A compass and satellite receiver, 27 g, stands on a thin mast on an aircraft's arm. Design the foot of that mast. It has to keep the compass in line with the arm within 1 degree.

The datum is the point on the arm's top face below the mast's axis. The arm is a 20 mm square tube, true to 0.2 mm. The mast is a 5 mm rod, to be glued in upright; its lower end is 6 mm above the datum, and the compass sits 90 mm above it. On each side of the arm, 13.5 mm from its centre line, stands a 6 mm post with an M3 thread. Both posts stand on a loose strap under the arm, with a rubber pad between strap and arm that is squeezed by 0.5 mm when the foot is screwed down. The posts' tops are 2.5 mm below the arm's top face, and the foot is pulled down onto them by screws with 5.7 mm heads. Dry outdoor use, 100 a year.

Friction alone would let the foot turn on the arm, so I give it a groove that sits astride the tube. The groove is 20.2 mm wide and 28.6 mm long at its edges. A true tube can turn 0.2 / 28.6, or 0.4 degrees, and one that is 0.2 mm undersize 0.8, still within the limit.

The rest is round, so the foot is turned from 6061-T6 bar; groove and screw holes are then milled in one set-up, which keeps them square to each other.

The flange is 35 mm across, just enough to carry the whole screw heads. It is 3 mm thick over the arm, and its sides reach down 2.5 mm to the posts. A 9 mm boss rises to 16 mm above the arm. Its socket is 10 mm deep and 5.1 mm wide, which leaves 0.05 mm of glue round the rod and a wall of nearly 2 mm.

The model, in CadQuery:

```python
"""Mast foot. The arm runs along x, and its top face lies at z = 2.5; z = 0 is the level of the posts' tops."""

import cadquery as cq

HOLE = 3.2
BREAK = 0.3
ARM = 20
MAST_BORE = 5.1
MAST_SOCKET = 10
MAST_FOOT_D, MAST_FOOT_T, MAST_FOOT_H, MAST_BOSS_D, MAST_BOLT_Y = 35, 3, 16, 9, 13.5
MAST_GROOVE, MAST_SKIRT = ARM + 0.2, 2.5  # the foot sits astride the arm, which keeps the compass within 1 degree of its heading, even on a tube 0.2 undersize
ON_FLOOR = (True, True, False)


def mast_fitting(d, flange, height):
    return (
        cq.Workplane("XY")
        .circle(d / 2)
        .extrude(flange)
        .union(cq.Workplane("XY").circle(MAST_BOSS_D / 2).extrude(height))
        .faces(">Z")
        .edges()
        .chamfer(BREAK)
        .faces(">Z")
        .workplane(origin=(0, 0, 0))
        .hole(MAST_BORE, MAST_SOCKET)
    )


turning = mast_fitting(MAST_FOOT_D, MAST_SKIRT + MAST_FOOT_T, MAST_SKIRT + MAST_FOOT_H)
foot = (
    turning
    .cut(cq.Workplane("XY").box(2 * MAST_FOOT_D, MAST_GROOVE, MAST_SKIRT, centered=ON_FLOOR))
    .faces(">Z")
    .workplane(origin=(0, 0, 0))
    .pushPoints([(0, -MAST_BOLT_Y), (0, MAST_BOLT_Y)])
    .hole(HOLE)
)

result = foot
```
